- Turns a toy robot's waist motion into the opening of both arms.
- Datum: waist axis on the centre line; y rearward, z up, in mm.
- Drive: a 2 mm crosswise steel pin on a 9 mm crank, swinging from 115 to 31 degrees, measured upward from +y. The crank's ears stand either side, inner faces x = ±3, and the 3 mm waist pin crosses between them.
- Driven: two upright 3 mm acetal pins, from z = 2.1 to the arm links at z = 5, starting at (±10, -19.5). They swing about (±31, -14).
- Guide: ABS floor at z = 1.5, walls at x = ±14.15, front wall at y = -26. A rib over the middle at z = 4.85 holds it down.
- Load: 5 N in use, 98 N at the crank pin if a child holds the arms shut.
- Dry, indoors. 100,000 a year.

The crank moves its pin 11.5 mm rearward but also up and down, so the pin works in an upright closed slot. The slot is 2.15 mm wide and 7 mm high, which leaves 0.3 mm above the pin's highest point. It stands in a post 5.2 mm wide, between the ears.

A 28 mm wide plate runs between the guide walls with 0.15 mm a side. It is 3.1 mm thick, which leaves 0.3 mm under the links. Two crosswise slots, 3.2 mm wide, push the arm pins and let them wander sideways as they swing.

Acetal slides dry on the ABS floor and the steel crank pin. On the arm pins, which are acetal too, it would squeak and wear, so their two slots need a dab of silicone grease at assembly. It is moulded, with one slide in the tool for the crosswise slot.

The tongue between plate and post is the weak place. With the arms held shut, 98 N acts 5 mm above its middle, on a section of 5.4 x 3.05 mm: about 59 MPa in bending and 6 in tension, which is at acetal's yield. That case must be tested.

The part in CadQuery (millimetres):

```python
"""Slider, as it lies with the arms shut. The waist axis is at y = 34, z = 33.5 here."""

import math
import cadquery as cq

CORE_DRAFT = 0.6
RUN = 0.15
PIN = 2
STROKE = 84
WAIST = (34, 33.5)
LOWER_Z = (38.5, 42)
LEVER_PIN, LEVER_D = (10, 14.5), 3
CRANK, CRANK_ANGLE = 9, 115  # the angle is from +y, with the arms shut


def polar(r, angle, about=(0, 0)):
    return about[0] + r * math.cos(math.radians(angle)), about[1] + r * math.sin(math.radians(angle))


CRANK_CAR, CRANK_UP = polar(CRANK, CRANK_ANGLE, WAIST), polar(CRANK, CRANK_ANGLE - STROKE, WAIST)

EAR = (3, 6)
DECK = 35
SLIDER_HALF = 14


def crank_slot():
    """The slider's closed slot for the crank's pin, in (y, z)."""
    z0, z1 = CRANK_UP[1] - 1.3, WAIST[1] + CRANK + 1.3
    return (
        cq.Workplane("YZ", origin=(0, CRANK_CAR[0], (z0 + z1) / 2))
        .placeSketch(cq.Sketch().rect(PIN + RUN, z1 - z0).vertices().fillet(0.8))
        .extrude(5, both=True)
    )


low, high, (x, y), eye, half = DECK + 0.1, LOWER_Z[0] - 0.3, LEVER_PIN, CRANK_CAR[0], EAR[0] - 0.3

bar = (
    cq.Workplane("XY", origin=(0, (8.4 + y + 3.4) / 2, low))
    .placeSketch(cq.Sketch().rect(2 * SLIDER_HALF, y + 3.4 - 8.4).vertices().fillet(1))
    .extrude(high - low, taper=CORE_DRAFT)
)
stem = (
    cq.Workplane("XY", origin=(0, (y + eye + 3.8) / 2, low))
    .rect(2 * half, eye + 3.8 - y)
    .extrude(high - 0.05 - low, taper=CORE_DRAFT)
)
post = (
    cq.Workplane("XY", origin=(0, eye - 0.1, high - 1))
    .rect(2 * (half - 0.1), 7.6)
    .extrude(WAIST[1] + CRANK + 3 - (high - 1), taper=CORE_DRAFT)
)

# for the levers' pins
lever_slots = (
    cq.Workplane("XY", origin=(0, y, low))
    .placeSketch(
        cq.Sketch()
        .push([(-(x - 0.2), 0), (x - 0.2, 0)])
        .rect(4.8, LEVER_D + 0.2)
        .reset()
        .vertices()
        .fillet(1.4)
    )
    .extrude(high - low)
)

result = bar.union(stem).union(post).cut(crank_slot()).cut(lever_slots)
```
